Design the centre block of an air-driven acid pump. It joins side suction and top delivery fittings to a bellows on each face. No metal or rubber may touch the liquid (100 °C, 0.3 MPa). Acid fume surrounds it. Axial distances are from its middle.

- Bellows: 104 mm bore; 135.8 mm flange, back at 24 mm; tongue, 119.8 to 128.2 mm across, tip at 15 mm.
- Steel straps: 179 mm across, pressing flange and block at 24 mm with an estimated 18 kN when hot, 45% of it on the flange.
- Casing rings: 179.7 mm spigots in 180 × 3 mm O-rings; shoulders at 35.4 mm, free of clamp load.
- Valve cases: two M36 × 1.5 per face, screwed down to 15 mm. The lower valve's poppet closes on the block's own bore; the upper valve's 24 mm spring stands 3 mm deep in the block.
- Fittings: R3/4, 23.3 mm nose, 25 mm deep.
- Four 9.9 mm coupling rods, held by steel plates on a 160 mm circle, in 17.8 × 29.6 mm bushes.
- Four 12 mm tie rods on a 220 mm circle.

Quantity: 200 a year.

Hot acid and the ban on metal and rubber lead me to PTFE: a sintered billet, turned on both faces, then milled and threaded. At 200 mm across it stays 4 mm inside the tie rods.

Two 20 mm bores join the valve threads on the two faces. A 19 mm passage from each fitting meets its own bore. The delivery bore is 44 mm higher, so gas leaves first.

The tongue groove is 4 mm wide and 0.1 mm tight on each flank, so it seals without rubber. A 0.6 mm relief makes the straps bear only on the flange and an outer land. The faces end at 35 mm, 0.4 mm short of the casing rings, so no clamp load bypasses the straps.

At 100 °C the rod circle grows by 80 mm × 80 K × 0.00011 = 0.7 mm in radius, while the steel-held rods barely move. So the bushes float in radial slots, 1.1 mm inward and 0.3 mm outward.

The part in FreeCAD (millimetres):

```python
"""Pump head. Inlet and outlet each branch to a valve bore in both faces.

z runs along the pump's axis from the block's middle; on the pump, y is up."""

from math import radians, tan

import FreeCAD as App
import Part
from FreeCAD import Vector

R34 = (26.44, 1.814)
CASE_THREAD = (36, 1.5)
EDGE = 0.5
POINT = 140
BARREL_D = 200
DIAGONAL = 45
HEAD_END = 35
CHAMBER_D = 180
REBATE_D = 188
REBATE_L = 2.5
TAKE_UP = 0.4  # the rings stand clear of the head, so that all the clamp goes through the steel straps
RING_START = HEAD_END + TAKE_UP
OUTLET_FACE, INLET_FACE, SPOT_D = 95, 92, 54
PASSAGE_D, PORT_DEPTH, PORT_TAPPED, PORT_CORE, PORT_CORE_L, NOSE_D = 19, 25, 16, 24.5, 19, 23
SUCTION_Y = -16
DISCHARGE_Y = 28
VALVE_FLOOR = 15
GALLERY_D = 20
SEAT = 1
CASE_TAPPED = 17
POCKET_D, POCKET_L = 24.5, 3
SEAT_D = GALLERY_D + 2 * SEAT
BELLOWS_BORE = 104
FLANGE_D = 136
FLANGE_Z = 18
BASE_Z = 24
TONGUE_BORE, TONGUE_D, TONGUE_Z, FLANGE_PRESS = 120, 128, 15, 0.2  # the tongue is tight on both flanks and bears on its tip with about 6.5 MPa when hot
HEEL_D = 168
RELIEF = 0.6
FLOAT_CIRCLE, FLOAT, HEAD_ROD_HOLE = 159.2, 1.2, 11.5
BUSH_D = 18
BUSH_FLOOR = -6
BOSS_D, BOSS_LEAD = BELLOWS_BORE + FLANGE_PRESS, 3.5  # the lead-in keeps the first fold open to the liquid

RODS = [DIAGONAL + 90 * k for k in range(4)]
VALVES = [(0, SUCTION_Y), (0, DISCHARGE_Y)]
OUTLET = App.Placement(Vector(0, OUTLET_FACE, 0), App.Rotation(Vector(0, 0, 1), Vector(0, 1, 0)))
INLET = App.Placement(Vector(INLET_FACE, SUCTION_Y, 0), App.Rotation(Vector(0, 0, 1), Vector(1, 0, 0)))
OUTLET_DRILLED, INLET_DRILLED = OUTLET_FACE - DISCHARGE_Y + 2, INLET_FACE + 2
ORIGIN, Y_AXIS, Z_AXIS = Vector(0, 0, 0), Vector(0, 1, 0), Vector(0, 0, 1)


def disc(d, z0, z1):
    return Part.makeCylinder(d / 2, z1 - z0, Vector(0, 0, z0))


def cone(d0, d1, z0, z1):
    return Part.makeCone(d0 / 2, d1 / 2, z1 - z0, Vector(0, 0, z0))


def point(d):
    return d / 2 / tan(radians(POINT / 2))


def drilled(d, top, depth):
    """A blind hole down from top, with the drill's point."""
    return [disc(d, top - depth, top), cone(0, d, top - depth - point(d), top - depth)]


def core(thread):
    """The tap drill of a metric thread."""
    return round(thread[0] - thread[1], 1)


# Turned shape: diameters and heights of the upper half, from the axis outwards
upper = [
    (0, HEAD_END),
    (BOSS_D - 2 * BOSS_LEAD, HEAD_END),
    (BOSS_D, HEAD_END - BOSS_LEAD),
    (BOSS_D, FLANGE_Z),
    (TONGUE_BORE, FLANGE_Z),
    (TONGUE_BORE, TONGUE_Z),
    (TONGUE_D, TONGUE_Z),
    (TONGUE_D, FLANGE_Z),
    (FLANGE_D, FLANGE_Z),
    (FLANGE_D, BASE_Z - RELIEF),
    (HEEL_D, BASE_Z - RELIEF),
    (HEEL_D, BASE_Z),
    (CHAMBER_D, BASE_Z),
    (CHAMBER_D, RING_START - REBATE_L),
    (REBATE_D, RING_START - REBATE_L),
    (REBATE_D, HEAD_END),
    (BARREL_D - 2 * EDGE, HEAD_END),
    (BARREL_D, HEAD_END - EDGE),
]
lower = [(d, -z) for d, z in reversed(upper)]
outline = [Vector(d / 2, 0, z) for d, z in upper + lower]
head = Part.Face(Part.makePolygon(outline + outline[:1])).revolve(ORIGIN, Z_AXIS, 360)

# Valve bores in both faces, joined by the galleries
bores = []
for x, y in VALVES:
    bores.append(disc(GALLERY_D, -VALVE_FLOOR, VALVE_FLOOR).translated(Vector(x, y, 0)))
    valve = [
        disc(core(CASE_THREAD), VALVE_FLOOR, HEAD_END),
        disc(CASE_THREAD[0], HEAD_END - CASE_TAPPED, HEAD_END),
    ]
    if y == SUCTION_Y:
        valve.append(cone(GALLERY_D, SEAT_D, VALVE_FLOOR - SEAT, VALVE_FLOOR))
    else:
        valve.append(disc(POCKET_D, VALVE_FLOOR - POCKET_L, VALVE_FLOOR))
    for tool in valve:
        tool = tool.translated(Vector(x, y, 0))
        bores += [tool, tool.rotated(ORIGIN, Y_AXIS, 180)]
for tool in bores:
    head = head.cut(tool)

# Bush slots and rod holes
x0, x1, r = (FLOAT_CIRCLE - FLOAT) / 2, (FLOAT_CIRCLE + FLOAT) / 2, BUSH_D / 2
a, b = Vector(x0, -r, BUSH_FLOOR), Vector(x1, -r, BUSH_FLOOR)
c, d = Vector(x1, r, BUSH_FLOOR), Vector(x0, r, BUSH_FLOOR)
slot = Part.Wire([
    Part.LineSegment(a, b).toShape(),
    Part.Arc(b, Vector(x1 + r, 0, BUSH_FLOOR), c).toShape(),
    Part.LineSegment(c, d).toShape(),
    Part.Arc(d, Vector(x0 - r, 0, BUSH_FLOOR), a).toShape(),
])
bush = Part.Face(slot).extrude(Vector(0, 0, BASE_Z - BUSH_FLOOR))
rod_hole = disc(HEAD_ROD_HOLE, -HEAD_END, HEAD_END).translated(Vector(FLOAT_CIRCLE / 2, 0, 0))
for angle in RODS:
    head = head.cut(bush.rotated(ORIGIN, Z_AXIS, angle))
    head = head.cut(rod_hole.rotated(ORIGIN, Z_AXIS, angle))

# Ports
for port, depth in (OUTLET, OUTLET_DRILLED), (INLET, INLET_DRILLED):
    tools = [
        disc(SPOT_D, 0, BARREL_D / 2),
        disc(R34[0], -PORT_TAPPED, 0),
        disc(PORT_CORE, -PORT_CORE_L, 0),
        disc(NOSE_D, -PORT_DEPTH, 0),
    ] + drilled(PASSAGE_D, 0, depth)
    for tool in tools:
        head = head.cut(tool.transformed(port.toMatrix()))

result = head.removeSplitter()
Part.show(result)
```
